- Outer half of a prosthetic thumb, between its end joint and a soft fingertip. 150 a year.
- Datum: joint axis, along Y; X runs to the tip, +Y toward the little finger, Z to the thumb's back.
- Fork of the inner segment: 10.4 mm wide inside, its floor at radius 6.8 round the axis. The joint moves about 20 degrees.
- Metal crank that turns the segment: 7.7 mm wide, three round corners: radius 3 at (0, 0), 1.8 at (4.7, -3.05) and 1.8 at (5, 1) in X, Z.
- Two links, 1 mm thick, lie at Y ±4 to ±5 and pull on the corner at (4.7, -3.05).
- Fingertip: root 11.8 x 11.4 mm, centred at (17.7, 1.9, -0.2), pointing 25 degrees toward +Y. Its hollow: 6.2 x 5.8 mm for 5 mm, then 7.8 x 7.4, tapering to 4.8 x 4.4 at 11.9.
- Load: 50 N on the pad, 10 mm past the root.

The segment has to turn its tip sideways, so that the pad meets the fingers, and hold a keyed crank within a few millimetres. Sintered PA12 gives that bent form in one piece, smoothed and painted.

I keep the first 9 mm straight for the joint and spread the 25 degree bend over the next 9 mm. The tongue is 9.4 mm wide, which leaves 0.5 mm on each side of the fork, and its end is rounded to 6.4 mm, 0.4 mm off the floor. Both sides are cut away for the links. Sintering can err by 0.3 mm on such a width, in the tongue and in the fork alike. A tongue of 10.1 mm would have 0.3 mm of play in all, and might bind even before it is painted; this one keeps 0.4 mm in all when both err the wrong way. It needn't guide the segment, since the crank's bosses do that between the bushes in the fork. The faces cut away for the links are 7.1 mm apart, 0.3 mm further in than the crank's on each side. Flush with the crank they would leave each link only 0.15 mm, which the same error can use up; here at least 0.3 mm remains, and the pocket gives up 8% of its width there. The tongue's sides and these faces are masked from the paint, and need no filing.

The crank's pocket follows its three corners with 0.2 mm of room for epoxy. The corners carry the torque and a jig sets the position, so no face of the pocket is a fit.

A barbed peg fills the fingertip's hollow. At its root, 50 N at 10 mm gives about 18 MPa on 6.2 x 5.8 mm with corners rounded to 2 mm, which PA12 bears.

The part in build123d (millimetres):

```python
"""Thumb outer segment."""

import functools
import math
from bisect import bisect
from itertools import accumulate
from build123d import *

FINGER_W = 16
POTTING = 0.2
TONGUE_W = 9.4  # clears the fork though both are sintered; the crank's bosses guide the segment
HUB_R = 6.4
OUTER = {"long": (24.5, 20, 0, "large"), "little": (20.5, 20, 0, "small"), "thumb": (18, 25, 85, "small")}  # length to the cap, fixed bend, its turn toward the little finger, cap
BEND_L = 9  # the fixed bend is spread over this length
CAPS = {"large": (20, 6.8, 6.6), "small": (17, 5.9, 5.7)}  # length, half width, half depth
CORE_WALL, CORE_BARB, CORE_NECK = 2.8, 0.8, 5
CRANK_R = 5.6
CRANK_ANGLE = -33
CRANK_W = 7.7
LINK_ROOM = 0.3  # the faces beside the links lie this much further in than the crank's
CRANK_HUB_R = 3
CRANK_EYE_R = 1.8
CRANK_HORN = (5, 1)
LINK_EYE_R = (2.3, 2)
CUT = Mode.SUBTRACT
SIDES = (1, -1)


def polar(radius, angle):
    return radius * math.cos(math.radians(angle)), radius * math.sin(math.radians(angle))


def section(y0, y1, z0, z1, n, mid, relief=0.0):
    """An outline across X, widest at the height mid. n: how full it is above at +Y, above at -Y and below; 2 is an ellipse. relief draws its +Y side along X."""
    y, half, edges = (y0 + y1) / 2, (y1 - y0) / 2, []
    for high, powers in ((z1 - mid, n[:2]), (z0 - mid, (n[2], n[2]))):
        fine = []
        for k in range(401):
            t, power = k * math.pi / 400, 2 / powers[k > 200]
            fine.append(Vector(relief * max(math.cos(t), 0) ** 3, y + half * math.copysign(abs(math.cos(t)) ** power, math.cos(t)), mid + high * (math.sin(t) ** power if 0 < k < 400 else 0)))
        run = [0, *accumulate((b - a).length for a, b in zip(fine, fine[1:]))]
        spots = [(bisect(run, s := run[-1] * k / 12) - 1, s) for k in range(1, 12)]
        points = [fine[0], *(fine[i] + (fine[i + 1] - fine[i]) * ((s - run[i]) / (run[i + 1] - run[i])) for i, s in spots), fine[-1]]
        ways = [Vector(0, 0, way * high).normalized() * (run[-1] / 12) for way in SIDES]
        edges.append(Edge.make_spline(points, ways, parameters=list(range(13)), scale=False))
    return Wire(edges)


def rounded(row, depth, how):
    """Rows that close an end over a depth, as a "dome" or as a "barrel" about Y."""
    x, y0, y1, z0, z1, n, mid = row
    y, out = (y0 + y1) / 2, []
    for f in (0.12, 0.2, 0.3, 0.4, 0.5, 0.6, 0.7, 0.8, 0.87, 0.93, 0.97, 0.99, 1):
        fy = f if how == "dome" else 1
        out.append((x + depth * (1 - math.sqrt(1 - f * f)), y + (y0 - y) * fy, y + (y1 - y) * fy, mid + (z0 - mid) * f, mid + (z1 - mid) * f, n, mid))
    return out


def even(rows, count):
    """Rows at even steps, on curves that pass through the given ones without overshoot."""
    flat = [(*r[:5], *r[5], r[6]) for r in rows]
    steps = [math.hypot(b[0] - a[0], max(abs(v - u) for u, v in zip(a[1:5], b[1:5]))) for a, b in zip(flat, flat[1:])]
    rates = [[(v - u) / h for u, v in zip(a, b)] for a, b, h in zip(flat, flat[1:], steps)]
    slopes = [rates[0], *([2 * p * q / (p + q) if p * q > 0 else 0 for p, q in zip(a, b)] for a, b in zip(rates, rates[1:])), rates[-1]]
    out = []
    for i in range(count):
        s, k = i * sum(steps) / (count - 1), 0
        while k < len(steps) - 1 and s > steps[k]:
            s, k = s - steps[k], k + 1
        t, h = s / steps[k], steps[k]
        r = [(1 + 2 * t) * (1 - t) ** 2 * a + t * (1 - t) ** 2 * h * p + t * t * (3 - 2 * t) * b + t * t * (t - 1) * h * q for a, b, p, q in zip(flat[k], flat[k + 1], slopes[k], slopes[k + 1])]
        out.append((*r[:5], tuple(r[5:8]), r[8]))
    return out


def skin_rows(rows, wall=0.0, start=None, end=None, count=20):
    """Evenly spaced rows (x, y0, y1, z0, z1, n, mid). start, end: (depth, how) closes that end. With a wall: the room inside, which runs past open ends."""
    if wall:
        near = [(rows[max(k - 1, 0)], rows[min(k + 1, len(rows) - 1)]) for k in range(len(rows))]
        rows = [(r[0], *(r[i] + wall * math.hypot(1, (b[i] - a[i]) / (b[0] - a[0])) * (1 if i % 2 else -1) for i in range(1, 5)), *r[5:]) for r, (a, b) in zip(rows, near)]
    for way, how in ((1, start), (-1, end)):
        first, *rest = rows[::way]
        first = (first[0] + way * (wall if how else -bool(wall)), *first[1:])
        rows = ((rounded(first, way * (how[0] - wall), how[1]) if how else [first]) + rest)[::way]
    return even(rows, count)


def body(rows, wall=0.0, spine=Pos, **ends):
    """A smooth solid through rows."""
    return Solid.make_loft([spine(r[0], 0, 0) * section(*r[1:]) for r in skin_rows(rows, wall, **ends)])


def outer_spine(kind):
    """Places along an outer segment, which runs straight and then bends."""
    length, bend, aside, _ = OUTER[kind]
    radius = BEND_L / math.radians(bend)

    def spine(s, y=0, z=0):
        turn = bend * min(max((s - length) / BEND_L + 1, 0), 1)
        return Rot(aside, 0, 0) * Pos(min(s, length - BEND_L), 0, -radius) * Rot(0, turn, 0) * Pos(max(s - length, 0), 0, radius) * Rot(-aside, 0, 0) * Pos(0, y, z)
    return spine


def crank_outline(gap=0.0):
    """Hub, eye and horn, and the tangents between them."""
    corners = [(Vector(0, 0), CRANK_HUB_R + gap), (Vector(polar(CRANK_R, CRANK_ANGLE)), CRANK_EYE_R + gap), (Vector(CRANK_HORN), CRANK_EYE_R + gap)]
    sides = []
    for (a, ra), (b, rb) in zip(corners, corners[1:] + corners[:1]):
        out = (b - a).normalized().rotate(Axis.Z, -math.degrees(math.acos((ra - rb) / (b - a).length)))
        sides.append((a + out * ra, b + out * rb))
    with BuildSketch() as outline:
        with BuildLine():
            for (start, end), (onward, _) in zip(sides, sides[1:] + sides[:1]):
                Line(start, end)
                TangentArc(end, onward, tangent=end - start)
        make_face()
    return outline.sketch


@functools.cache
def tip_core(size):
    """The barbed peg that a cap is pulled over."""
    length, wide, deep = CAPS[size]
    with BuildPart() as core:
        with BuildSketch(Plane.YZ):
            RectangleRounded(2 * (wide - CORE_WALL), 2 * (deep - CORE_WALL), 2)
        extrude(amount=CORE_NECK)
        for x, grow in ((CORE_NECK, CORE_BARB), (0.7 * length, -0.7)):
            with BuildSketch(Plane.YZ.offset(x)):
                RectangleRounded(2 * (wide - CORE_WALL + grow), 2 * (deep - CORE_WALL + grow), 2 + grow)
        loft()
    return core.part


kind = "thumb"

length, _, _, size = OUTER[kind]
_, wide, deep = CAPS[size]
spine, full = outer_spine(kind), (4.5, 4.5, 4.5)
rows = [(-HUB_R, -5.6, 5.6, -HUB_R, HUB_R, full, 0), (6.5, -wide + 0.6, wide - 0.6, -6, (HUB_R + deep) / 2, full, 0),
        (length - BEND_L, -wide + 0.3, wide - 0.3, 0.5 - deep, deep, (4, 4, 3), 0), (length, -wide, wide, -deep, deep, (2.9, 2.9, 2.6), 0)]
with BuildPart() as outer:
    add(body(rows, start=(HUB_R, "barrel"), spine=spine, count=28))
    add(spine(length) * tip_core(size))
    for side in SIDES:
        with BuildSketch(Plane.XZ.offset(side * TONGUE_W / 2)):  # room for the first segment's cheeks
            Polygon((-9, -9), (12.7, -9), (7.8, 1), (4, 9), (-9, 9), align=None)
        extrude(amount=side * 4, mode=CUT)
        with BuildSketch(Plane.XZ.offset(side * (CRANK_W / 2 - LINK_ROOM))):  # and for the links
            with Locations(polar(CRANK_R, CRANK_ANGLE)):
                Circle(LINK_EYE_R[1] + 0.5)
            Polygon((-8, -4), (-8, -10), (13, -10), (13, -8), (6, -1.2), (1.5, -0.9), align=None)
        extrude(amount=side * 4, mode=CUT)
    extrude(Plane.XZ * crank_outline(POTTING), FINGER_W, both=True, mode=CUT)

result = outer.part
```
